The back half of a toy robot's trunk meets the front half in the upright plane through both shoulders. Heights are from the waist ring's outer top edge, which meets the trunk's open foot, 68.8 mm wide; inside it a lip 2.2 mm high keys into the foot. Two eyes on the ring, 2 mm thick with 5 mm holes, stand in the seam 8 mm up and 30 mm to each side. Shoulder pins of 3 x 20 mm lie fore and aft, 57 mm up and 42 mm out, each through an arm hub 10 mm wide; the arms rise sideways by up to 90 degrees, and a 4 mm lever on each, which points 32 degrees inward from straight down when the arm hangs, must find a stop there. A blocked punch puts 1.3 N fore and aft on a glove 76 mm from its pin. A gear plate 1.4 mm thick lies 42 mm up, with ears 33 mm out and 16 mm back. The circuit board's rear face is 25.4 mm behind the axis, with screw holes 34.5 mm up and 19 mm out; its slide switch, 11.5 mm up, is worked from outside. The head's neck, 18 x 14 mm, enters 69.2 mm up. A ring round it has two pegs, 2.9 mm thick and 2.5 mm long, which enter at the same height, in the seam and 17.5 mm to each side. Make 100,000 a year.

With the seam through the shoulder pins, each half holds one end of every pin in a plain bore of 3.05 mm, and the arms are simply laid in. A blocked punch loads those ends with 1.3 N x 76 mm / 15 mm, or about 7 N. Two of the four screws sit only 7 mm from the pins, where they keep the seam shut.

The shell is injection moulded in ABS, with walls of 1.5 mm and one degree of draft, and leaves its mould straight backward. Screws enter from this side, sunk in wells of 5.4 mm. The lower pair passes through the ring's eyes inside spigots of the front half, which enter this one, so the ring is caught between the halves.

Collars surround the shoulders and are slotted on top, where the arms swing up. A pad beside each upper screw stops the hanging arm's lever. Forked ribs grip the gear plate's ears. Two bosses carry the board, and a window of 9.2 x 4.4 mm lets a fingertip reach the switch.

The model, in build123d:

```python
"""Trunk back. x to the robot's left, y back from the seam, z up; the brief's heights count from z = 74."""

import functools
import math
from bisect import bisect
from itertools import accumulate
from build123d import *

WALL = 1.5
DRAFT = 1
PAST = 1  # a half body is lofted this far past its parting and cut back
SMALL_PILOT = 1.75
SMALL_BOSS = 4.6
LARGE_PILOT = 2.1
LARGE_CLEAR = 2.9
LARGE_BOSS = 5.2
WELL_D, WELL_BOSS, WELL_FLOOR, SPIGOT = 5.4, 8, 1.6, 1.5  # the wells that sink the shells' screws and centre their bosses
CASE_H = 12.7
COVER_T = 1.4
RING_TOP = 74
RING_EYE_T = 2
PUNCH_UNIT_Z = 102.6
DECK_EAR_Y = 16
DECK_RIB_X = 30.3
TRUNK = [(RING_TOP - 1, 34.4, 26.6, 3.6), (84, 37.2, 31, 3.8), (104, 40, 35.5, 4), (124, 41, 37, 4), (134, 40.5, 36.2, 4), (139.5, 38, 33.6, 4), (142.2, 32, 29, 4), (143.8, 21, 21, 4)]
TRUNK_TOP = 143.2
COLLAR_Z, COLLAR_R, COLLAR_END, COLLAR_SLANT = 128, 13.3, 50, 6
COLLAR_BLEND, COLLAR_LIP_R = 3, 0.8
COLLAR = (31, 124, 19.5, 17.6), (37, 126.4, 16, 15.1), (43, 127.8, 13.8, 13.6), (49, COLLAR_Z, COLLAR_R, COLLAR_R), (55, COLLAR_Z, 13.1, 13.1)  # x, z, half depth, half height
SHOULDER_X, SHOULDER_Z = 42, 131
SHOULDER_PIN_D, SHOULDER_PIN_L, SHOULDER_BOSS = 3, 20, 6.4
COLLAR_SLOT = (40.6, 4.3), (45.5, 4.5), (48.5, 6.6), (56, 8)  # x, half width: the raised arm swings into it
HIGH_SCREW, HIGH_JOINT, HIGH_FLOOR = (35.2, 129.4), -3.6, 7.2
REST_PAD = 4, 7.2  # a pad on that screw's boss, from and to along the lever: the hanging arm rests on it
STUDS = (30.3, 135), (30, 82)
STUD_D, STUD_PEG = 5.6, 2.4
CHEST_Z = 107
CHEST_W = 53
CHEST_R = 13
BRIDGE_Y = -24.2
CHEST_SCREW_X = 30.6
BOARD_T = 1.2
MAIN_BOARD_Y = 24.2
MAIN_SCREW = (19, 108.5)
POWER_Z = 85.5  # the slide switch in the back
MAIN_PLUGS = {"cells": (-18.5, 91, 2, "XH"), "wheels": (-9.8, 84, 4, "PH"), "punch": (-7.3, 91, 5, "PH"), "chest": (-19, 84, 2, "PH"), "head": (-13, 98, 8, "PH")}  # x, z, ways, series; no two alike
NECK_W = 18
NECK_D = 7
NECK_PEG_X = 17.5
LINK_W = 10
LEVER_W = 4
LEVER_REST = 32
SLIDE_L = 8.5
SLIDE_W = 3.7
SLIDE_H = 3.5
FRONT, BACK = -1, 1


def sin(degrees):
    return math.sin(math.radians(degrees))


def cos(degrees):
    return math.cos(math.radians(degrees))


def tan(degrees):
    return math.tan(math.radians(degrees))


def both(x, *rest):
    """A place and its mirror image across x = 0."""
    return (x, *rest), (-x, *rest)


def facing(y):
    """The upright plane at y: its x and y are the robot's x and z."""
    return Plane.XZ.offset(-y)


def cone(tip, way, d, length, draft=0.8):
    """A boss or core pin: d across at its tip, widening along way."""
    if not draft:
        return Solid.make_cylinder(d / 2, length, Plane(tip, z_dir=way))
    return Solid.make_cone(d / 2, d / 2 + length * tan(draft), length, Plane(tip, z_dir=way))


def boss(at, d, tip, root, draft=0.8):
    """The same along y, at x, z."""
    return cone((at[0], tip, at[1]), (0, root - tip, 0), d, abs(root - tip), draft)


def post(at, d, tip, root, draft=0.8):
    """The same along z, at x, y."""
    return cone((*at, tip), (0, 0, root - tip), d, abs(root - tip), draft)


def pilot(mouth, way, d, depth):
    """A cored hole for a thread-forming screw, d across a little inside its mouth."""
    return Solid.make_cone(d / 2 + 0.03, d / 2 + 0.03 - depth * tan(0.6), depth, Plane(mouth, z_dir=way))


def tapered(planes, at, size, radius, grow):
    """A block between two planes, with rounded corners, larger by grow all round at the second."""
    wires = []
    for plane, more in zip(planes, (0, grow)):
        wire = Wire.make_rect(size[0] + 2 * more, size[1] + 2 * more)
        wires.append(plane * Pos(*at) * (wire.fillet_2d(radius + more, wire.vertices()) if radius else wire))
    return Solid.make_loft(wires, ruled=True)


def rib(at, size, tip, root, radius=0, draft=0.8):
    """A rib or pocket along y: size (x, z) at its tip, widening toward its root."""
    return tapered((facing(tip), facing(root)), at, size, radius, abs(root - tip) * tan(draft))


def storey(z0, z1, side, start=0, deep=80):
    """All that lies between two heights on one side of the parting; floor and ceiling close in by the draft."""
    return rib((0, (z0 + z1) / 2), (160, z1 - z0), side * start, side * (start + deep), draft=-DRAFT)


def off_parting(edges):
    return [edge for edge in edges if abs((edge @ 0.5).Y) > 1]


def section(z, wide, deep, n, slope, side, past):
    """Half an outline at height z. n: 2 an ellipse, 4 a rounded square. It leans in from the parting by slope."""
    deep += past
    lean = min(slope * deep, 0.5 * wide)
    turns = [k * math.pi / 400 for k in range(401)]
    rise = [abs(math.sin(t)) ** (2 / n) if 0 < k < 400 else 0 for k, t in enumerate(turns)]
    fine = [Vector((wide - lean * r) * math.copysign(abs(math.cos(t)) ** (2 / n), math.cos(t)), side * (deep * r - past), z) for t, r in zip(turns, rise)]
    run = [0, *accumulate((b - a).length for a, b in zip(fine, fine[1:]))]
    spots = [(bisect(run, s := run[-1] * k / 12) - 1, s) for k in range(1, 12)]
    points = [fine[0], *(fine[i] + (fine[i + 1] - fine[i]) * ((s - run[i]) / (run[i + 1] - run[i])) for i, s in spots), fine[-1]]
    ways = [Vector(-lean, way * side * deep, 0).normalized() * (run[-1] / 12) for way in (1, -1)]
    return Edge.make_spline(points, ways, parameters=list(range(13)), scale=False)


def even(rows, count, measure=2):
    """Rows at even steps, on curves that pass through the given ones and never overshoot them."""
    steps = [math.dist(a[:measure], b[:measure]) for a, b in zip(rows, rows[1:])]
    rates = [[(v - u) / h for u, v in zip(a, b)] for a, b, h in zip(rows, rows[1:], steps)]
    slopes = [rates[0], *([2 * p * q / (p + q) if p * q > 0 else 0 for p, q in zip(a, b)] for a, b in zip(rates, rates[1:])), rates[-1]]
    out = []
    for i in range(count):
        s, k = i * sum(steps) / (count - 1), 0
        while k < len(steps) - 1 and s > steps[k]:
            s, k = s - steps[k], k + 1
        t, h = s / steps[k], steps[k]
        out.append([(1 + 2 * t) * (1 - t) ** 2 * a + t * (1 - t) ** 2 * h * p + t * t * (3 - 2 * t) * b + t * t * (t - 1) * h * q
                    for a, b, p, q in zip(rows[k], rows[k + 1], slopes[k], slopes[k + 1])])
    return out


def hull(rows, side, inset=0.0, count=18):
    """Half a smooth body through rows (z, half width, half depth, fullness), inset from its skin; side 0 gives the whole."""
    rows, wires = even(rows, count), []
    for k, (z, wide, deep, n) in enumerate(rows):
        a, b = rows[max(k - 1, 0)], rows[min(k + 1, count - 1)]
        way = Vector(b[0] - a[0], (b[1] + b[2] - a[1] - a[2]) / 2).normalized()
        size = z + inset * way.Y, wide - inset * way.X, deep - inset * way.X, n, tan(1.3) * min(1 / way.X, 6)
        if side:
            curve = section(*size, side, PAST)
            wires.append(Wire([curve, Edge.make_line(curve @ 1, curve @ 0)]))
        else:
            wires.append(Wire([section(*size, FRONT, 0), section(*size, BACK, 0)]))
    return Solid.make_loft(wires)


def skin_at(rows, x, z):
    """How far the skin of a hull lies from its parting at x, z."""
    _, wide, deep, n = min(even(rows, 200), key=lambda row: abs(row[0] - z))
    return deep * (1 - (abs(x) / (wide - deep * tan(1.3))) ** n) ** (1 / n)


COVER_TOP = CASE_H + COVER_T


def screw_boss(at, tip, root):
    return boss(at, LARGE_BOSS, tip, root, 0.6)


def well(at, floor, out=50):
    """The hole that sinks a screw whose head bears at y = floor, and the hole for its shank."""
    return [boss(at, WELL_D, floor, out), boss(at, LARGE_CLEAR, floor - WELL_FLOOR - 1, floor + 1, 0)]


DECK_Z = PUNCH_UNIT_Z + COVER_TOP


def collar(way, inset):
    return Solid.make_loft([Wire.make_ellipse(deep - inset, high - inset, Plane((way * x, 0, z), x_dir=(0, 1, 0), z_dir=(1, 0, 0))) for x, z, deep, high in COLLAR])


@functools.cache
def trunk_hull(side, inset):
    return hull(TRUNK, side, inset, 22)


@functools.cache
def trunk_body(side, inset):
    """Half the trunk with its collars; the insets run out through the open ends."""
    kept = storey(RING_TOP + 0.1 - 5 * bool(inset), TRUNK_TOP - inset, side, -PAST / 2 * bool(inset))
    with BuildPart() as body:
        add(trunk_hull(side, inset) & kept)
        for way in (-1, 1):
            end = Plane((way * (COLLAR_END + 2 * bool(inset)), 0, COLLAR_Z), z_dir=(way, side * tan(DRAFT), -tan(COLLAR_SLANT)))
            add(collar(way, inset).split(end, Keep.BOTTOM) & kept)
            if not inset:
                fillet(off_parting(body.edges(Select.NEW)), COLLAR_BLEND)
                fillet(off_parting(body.faces().sort_by(Axis((0, 0, 0), (way, 0, 0)))[-1].edges()), COLLAR_LIP_R)
    return body.part


def trunk_notches(side):
    """Open to the parting: the slots of the collars, the neck's opening and the neck ring's peg holes."""
    slots = [Solid.extrude(Face(Wire.make_polygon([(way * x, y, SHOULDER_Z + 4) for x, y in (*COLLAR_SLOT, *[(x, -y) for x, y in COLLAR_SLOT[::-1]])])), (0, 0, 12)) for way in (-1, 1)]
    neck = rib((0, TRUNK_TOP), (NECK_W + 0.1, 6), side * (NECK_D + 0.1), -side)
    return [*slots, neck, *[post(at, 3.2, TRUNK_TOP - 3, TRUNK_TOP + 2, 0) for at in both(NECK_PEG_X, 0)]]


def chest_outline(more, tip, root):
    return rib((0, CHEST_Z), (CHEST_W + 2 * more, CHEST_W + 2 * more), tip, root, CHEST_R + more, 0.6)


def stud_seat(at):
    return 1.2 - skin_at(TRUNK, *at)


def power_slot():
    """A window for a fingertip; the switch's frame closes it from behind."""
    return rib((0, POWER_Z), (SLIDE_L + 0.7, SLIDE_W + 0.7), MAIN_BOARD_Y + BOARD_T + SLIDE_H - 1, 40, 1.2)


def rest_pad(way):
    """It lies along the back of the hanging arm's lever, and is drafted from its tip like the boss that it stands on."""
    lever = Pos(SHOULDER_X, SHOULDER_Z) * Rot(0, 0, -90 - LEVER_REST)
    middle = (lever * Pos(sum(REST_PAD) / 2, -LEVER_W / 2 - 1.08)).position
    planes = [Plane((way * middle.X, y, middle.Y), x_dir=(way * sin(LEVER_REST), 0, cos(LEVER_REST)), z_dir=(0, 1, 0)) for y in (HIGH_JOINT, HIGH_FLOOR - 1)]
    return tapered(planes, (0, 0), (REST_PAD[1] - REST_PAD[0], 2), 0, 0.1)


def low_well(at):
    return well(at, LOW_JOINT + SPIGOT + WELL_FLOOR)


LOW_JOINT = RING_EYE_T / 2 + 0.05  # the lower bosses leave room between them for the waist ring's eyes
side = BACK

high, low, studs = both(*HIGH_SCREW), both(*STUDS[1]), [at for place in STUDS for at in both(*place)]
deep = side * 40
with BuildPart() as half:
    for way in (-1, 1):
        # a forked rib for each ear of the punch deck
        add(rib((way * DECK_RIB_X, DECK_Z - COVER_T / 2), (1.2, 6.4), side * (DECK_EAR_Y - 4), deep, draft=0.6))
        add(rib((way * DECK_RIB_X, DECK_Z - COVER_T / 2), (4, COVER_T + 0.1), side * (DECK_EAR_Y + 0.1), 0), mode=Mode.SUBTRACT)
        add(boss((way * SHOULDER_X, SHOULDER_Z), SHOULDER_BOSS, side * (LINK_W / 2 + 0.25), side * 16))
    if side == FRONT:
        add([*[screw_boss(at, HIGH_JOINT, deep) for at in high], *[screw_boss(at, -LOW_JOINT, deep) for at in low]])
        add([boss(at, STUD_D + 2.6, stud_seat(at) + 1.3, deep) for at in studs])
        add([boss(at, SMALL_BOSS, BRIDGE_Y, deep) for at in both(CHEST_SCREW_X, CHEST_Z)])
    else:
        add([*[boss(at, WELL_BOSS, HIGH_FLOOR - WELL_FLOOR, deep) for at in high], *[boss(at, WELL_BOSS, LOW_JOINT, deep) for at in low]])
        add([rib((x * 1.11, z + 0.9), (3, 4), HIGH_FLOOR - WELL_FLOOR, deep) for x, z in high])  # ties each well to the shoulder's boss
        add([boss(at, SMALL_BOSS, MAIN_BOARD_Y + BOARD_T, deep) for at in both(*MAIN_SCREW)])
        add([rib(at, (1.2, 4), MAIN_BOARD_Y + BOARD_T, deep) for at in both(6.6, POWER_Z + 2)])  # under the board, beside its switch
        add(rib((MAIN_PLUGS["cells"][0] + 1.5, POWER_Z + 1.8), (5, 1.2), MAIN_BOARD_Y + BOARD_T, deep))  # and between its sockets
    add(trunk_body(side, WALL / 2), mode=Mode.INTERSECT)
    add(trunk_body(side, 0) - trunk_body(side, WALL))
    add(trunk_notches(side), mode=Mode.SUBTRACT)
    add([boss(at, SHOULDER_PIN_D + 0.05, side * (SHOULDER_PIN_L / 2 + 0.1), side * LINK_W / 2) for at in both(SHOULDER_X, SHOULDER_Z)], mode=Mode.SUBTRACT)
    if side == FRONT:
        add([boss(at, LARGE_BOSS - 0.4, LOW_JOINT + SPIGOT, -LOW_JOINT - 1) for at in low])
        add([*[pilot((x, LOW_JOINT + SPIGOT, z), (0, -1, 0), LARGE_PILOT, 19) for x, z in low], *[pilot((x, HIGH_JOINT, z), (0, -1, 0), LARGE_PILOT, 20) for x, z in high]], mode=Mode.SUBTRACT)
        add([hole for at in studs for hole in (boss(at, STUD_D + 0.15, stud_seat(at), deep), boss(at, STUD_PEG + 0.05, stud_seat(at) + 4, deep))], mode=Mode.SUBTRACT)
        add([pilot((x, BRIDGE_Y, z), (0, -1, 0), SMALL_PILOT, 5.8) for x, z in both(CHEST_SCREW_X, CHEST_Z)], mode=Mode.SUBTRACT)
        add(chest_outline(0, -20, -40), mode=Mode.SUBTRACT)
    else:
        add([*[screw_boss(at, HIGH_JOINT, HIGH_FLOOR - 1) for at in high], rest_pad(1), rest_pad(-1)])
        add([hole for at in high for hole in (boss(at, WELL_D, HIGH_FLOOR, 50), boss(at, LARGE_CLEAR - 0.1, HIGH_JOINT, HIGH_FLOOR + 1, 0.6))], mode=Mode.SUBTRACT)
        add([hole for at in low for hole in (*low_well(at), boss(at, LARGE_BOSS - 0.25, LOW_JOINT + SPIGOT, 0))], mode=Mode.SUBTRACT)
        add([*[pilot((x, MAIN_BOARD_Y + BOARD_T, z), (0, 1, 0), SMALL_PILOT, 8) for x, z in both(*MAIN_SCREW)], power_slot()], mode=Mode.SUBTRACT)

result = half.part
```
